- Number needed: 2,000 a year, two in each clamp.
- Job: roll along a straight track and carry the side thrust of a toggle link.
- Datum: the pin's axis. A hardened steel track lies 7.0 mm to one side, an aluminium wall 7.05 mm to the other.
- Inside runs a needle cage 8 x 11 x 8 mm, without rings of its own.
- Along the pin there are at least 8.2 mm between the fork and the end of the roller's room.
- Load: 2.1 kN against the track at the closed end, where the track supports the full width; little on the way there.
- Travel 42.3 mm each way, about one second a stroke.
- Greased, closed in, not serviced.

The cage brings only needles, so the bore must be their outer race and the rim must bear on steel. One plain ring of 100Cr6 does both, turned, hardened through to 60 HRC and ground all over.

The bore is 11 mm, as the cage needs. The outside is 14 mm: it touches the track and keeps 0.05 mm from the opposite wall, so it rolls on one side without rubbing on the other. The ring's wall is 1.5 mm.

It is 8 mm wide like the cage, which leaves at least 0.2 mm of float. Edges broken by 0.3 mm leave 7.4 mm bearing. With 2,083 N on a 7 mm radius, the contact pressure is 0.418 x √(2,083 x 210,000 / (7.4 x 7)), about 1,200 MPa. Hardened steel takes that.

Both ends are alike, so it cannot be fitted the wrong way round.

The part in build123d (millimetres):

```python
"""Guide roller."""

from build123d import *

LEAD_IN = 0.3                   # chamfer on all four edges, at bore and rim
ROLLER_D = 14
ROLLER_W = 8
ROLLER_BORE = 11


def rounded(corners, plane=Plane.XY):
    """A face through corners (x, y) or (x, y, radius)."""
    with BuildSketch() as face:
        Polygon(*[c[:2] for c in corners], align=None)
        for corner in corners:
            if len(corner) == 3:
                fillet(face.vertices().sort_by_distance((*corner[:2], 0))[0], corner[2])
    return plane * face.sketch


def section(points):
    """The half section (radius, z) of a round piece."""
    return rounded(points, Plane.XZ)


def sleeve_section(outer, inner, length, edge=LEAD_IN):
    """A ring's half section with all four edges broken."""
    r, s = inner / 2, outer / 2
    return section([(r + edge, 0), (s - edge, 0), (s, edge), (s, length - edge), (s - edge, length), (r + edge, length), (r, length - edge), (r, edge)])


with BuildPart() as roller:
    revolve(sleeve_section(ROLLER_D, ROLLER_BORE, ROLLER_W), Axis.Z)

result = roller.part
```
